- Encloses the feed point of a 2.4 GHz antenna on a multirotor. 10 a year.
- Datum: face of a 16 mm square boom, z away from it, x along the boom; the dipole's plane is x = 0. All in mm.
- The dipole's 4 mm rod ends come in along y from both sides, centred at z = 6, and stop at y = ±3. They are bonded in.
- A half-wave loop of 1.2 mm cable, 42.6 long, joins the rod ends and lies flat: 8 wide, from x = 1.5 back to -17.5.
- The feed cable, 5 in diameter, arrives from +x centred at z = 11 and needs a firm hold.
- The joints are soldered in place, then a lid is bonded on top. Its lip reaches 1.2 down inside the walls, with 0.3 play a side.
- Two 2.9 mm tapping screws come through the boom at x = ±10 and reach z = 6, with about 50 N each.
- Dry weather.

Two cables and two rod ends meet here, and the case must not conduct. Sintered nylon forms the grooves, the bore and the room in one piece.

The housing is 34.5 x 16 x 15.5 mm with 1.8 mm walls. Grooves 4.3 mm wide, open toward the boom, let it drop over the rod ends. A rib 5.8 mm wide between them keeps the gap. Above the rods, at z = 8, a floor carries the cable loop in a room 12.4 mm wide. A deeper pocket around the joints goes down to the rods' middle, so a soldering iron reaches them. The nylon does not bear ordinary solder: it melts at about 180 °C, the solder only at 183 °C or more, and rods that hot would melt the grooves and the rib. The joints are therefore made with tin-bismuth solder, which melts at 138 °C, and a flux that works at that heat. The iron's tip is broad and set to 170 °C: the rods cannot get hotter than that, so the nylon stays solid.

Toward +x the body stays solid, and a 5.6 mm bore takes the feed cable over 8.5 mm, where it is bonded. A pull then does not reach the solder. The pilot holes are 2.3 mm wide and 7 mm deep. That takes 6 mm of screw and leaves 1 mm of nylon below the loop's floor.

CAD program (build123d, mm):

```python
"""Balun housing. Takes the dipole's two ends, which are bonded in its grooves against a rib, the half-wave loop and the cable; z points away from the boom."""

from build123d import *

PILOT_29 = 2.3
PRINT_PLAY = 0.3
BOOM = 16
DIPOLE_ROD = 4
DIPOLE_R = 12
DIPOLE_GAP = 6
FEED_SCREW_PITCH = 20
COAX_D = 5
COAX_OFF = 11
FEED_PILOT = 7
JOINT_ROOM = 5.5
BALUN_XS = (-20.5, 14)
BALUN_W = 16
BALUN_H = 15.5
BALUN_WALL = 1.8
DIPOLE_STAND = 2 * DIPOLE_R - BOOM - DIPOLE_ROD / 2  # the gap's side, off the boom
BASE = (Align.CENTER, Align.CENTER, Align.MIN)


def rounded(corners, mirrored=False):
    """A polygon of (x, y, radius) corners; mirrored adds its other half."""
    corners = corners + [(x, -y, r) for x, y, r in corners[::-1]] * mirrored
    with BuildSketch() as outline:
        Polygon(*[corner[:2] for corner in corners], align=None)
        for x, y, r in corners:
            fillet(outline.vertices().sort_by_distance((x, y, 0))[0], r)
    face = outline.face()
    return face if face.normal_at().Z > 0 else -face


def balun_outline(inset):
    """The balun housing's outline, or with an inset that of its room, which ends where the cable's bore begins."""
    start, end = BALUN_XS[0] + inset, BALUN_XS[1] if inset == 0 else JOINT_ROOM + BALUN_WALL - inset
    return rounded([(end, BALUN_W / 2 - inset, 3 - inset), (start, BALUN_W / 2 - inset, 3 - inset)], mirrored=True)


rod_top = DIPOLE_STAND + DIPOLE_ROD / 2
with BuildPart() as housing:
    extrude(balun_outline(0), amount=BALUN_H)
    with BuildSketch(Plane.XY.offset(rod_top)):  # room for the loop
        add(balun_outline(BALUN_WALL))
    extrude(amount=BALUN_H, mode=Mode.SUBTRACT)
    with Locations((0, 0, DIPOLE_STAND)):  # room for the soldering iron, at 170 °C with tin-bismuth solder: the nylon melts at about 180 °C
        Box(2 * JOINT_ROOM - 2, BALUN_W - 2 * BALUN_WALL, BALUN_H, align=BASE, mode=Mode.SUBTRACT)
    for side in (Plane.XZ, Plane.XZ.rotated((0, 0, 180))):
        with BuildSketch(side.offset(DIPOLE_GAP / 2 - 0.1)):
            SlotOverall(2 * rod_top + PRINT_PLAY, DIPOLE_ROD + PRINT_PLAY, rotation=90)
        extrude(amount=BALUN_W, mode=Mode.SUBTRACT)
    with Locations(Plane.YZ * Pos(0, COAX_OFF)):
        Cylinder(COAX_D / 2 + PRINT_PLAY, FEED_SCREW_PITCH, align=BASE, mode=Mode.SUBTRACT)
    with GridLocations(FEED_SCREW_PITCH, 0, 2, 1):
        Cylinder(PILOT_29 / 2, FEED_PILOT, align=BASE, mode=Mode.SUBTRACT)

result = housing.part
```
